When the middle boom of our demolition arm points up, rubble slides down its back toward the elbow, where hoses cross and two lifting eyes stand. We want a barrier across the boom just ahead of the eyes.

Datum: the boom's flat top, and the elbow's centre along the boom. The top is 131 mm wide between side plates, which stand 8 mm above it and are 156 mm wide outside. A fillet weld runs along each edge of the top, in the corner with the side plate. Two M8 threaded holes are in the top at 135 mm, 32 mm each side of centre. The lifting eyes reach to 76 mm from the elbow and 47 mm high. Hoses run along both sides of the boom, out to about 150 mm from centre and no higher than its top.

Allow for 1 kN pushing at the upper edge toward the elbow. It must come off when it is bent. 150 a year.

A barrier that gets bent should be cheap and quick to change, so it is one piece of 4.8 mm S355, laser-cut, folded once to an L and held by the two M8 screws.

The foot is 110 mm wide, to drop between the boom's side plates, and points away from the elbow. A push toward the elbow then tries to lift the foot, and the screws hold it down.

The welds set that width. An ordinary fillet weld in the corner takes 5 to 6 mm; a foot of 123 mm leaves only 4 mm on each side, and rides on the welds. At 110 mm, foot and waist leave about 10 mm on each side, and the foot sits flat.

The upright stands at 90 to 95 mm, 14 mm ahead of the lifting eyes, so a shackle can still be fitted behind it. It stays narrow for the first 26 mm, to pass above the side plates, and then widens to 290 mm, so that it covers most of the hoses' width too. It is 101 mm high.

The narrow waist is the weak section: 1 kN × 96 mm on 110 × 4.8² / 6 gives about 230 MPa, below S355's yield. A harder blow bends the shield there and spares the boom.

The model, in CadQuery:

```python
"""Shield."""

import cadquery as cq

T5 = 4.76


def both(half):
    """A symmetric outline from its +x half, which runs upward."""
    return [*half, *[(-x, y) for x, y in reversed(half)]]


CLEAR = {3: 3.4, 4: 4.5, 5: 5.5, 6: 6.6, 8: 9, 10: 11, 12: 13.5, 16: 17.5}
FORK = 65.5
SHIELD, SHIELD_X, SHIELD_BOLTS = (290, 85), 95, [(135, -32), (135, 32)]


def make_shield():
    """The plate that stands across the second boom's heel; its foot lies on y = 0."""
    width, height = SHIELD
    top = height + 16
    radius = 10  # inside the bend
    waist = FORK - 10.5  # half the width of foot and waist, which clear the welds along the boom's top
    keep = (
        cq.Workplane("ZY")
        .polyline(both([(waist, -5), (waist, 26), (width / 2, 26), (width / 2, top)]))
        .close()
        .extrude(-300)
        .edges("|X and >Y")
        .fillet(8)
    )
    return (
        cq.Workplane("XY")
        .moveTo(SHIELD_X + 62, 0)
        .lineTo(SHIELD_X + 62, T5)
        .lineTo(SHIELD_X + radius, T5)
        .tangentArcPoint((SHIELD_X, T5 + radius), relative=False)
        .lineTo(SHIELD_X, 200)
        .lineTo(SHIELD_X - T5, 200)
        .lineTo(SHIELD_X - T5, T5 + radius)
        .tangentArcPoint((SHIELD_X + radius, 0), relative=False)
        .close()
        .extrude(200, both=True)
        .intersect(keep)
        .cut(cq.Workplane("XZ", origin=(0, -1, 0)).pushPoints(SHIELD_BOLTS).circle(CLEAR[8] / 2).extrude(-11))
    )


result = make_shield()
```
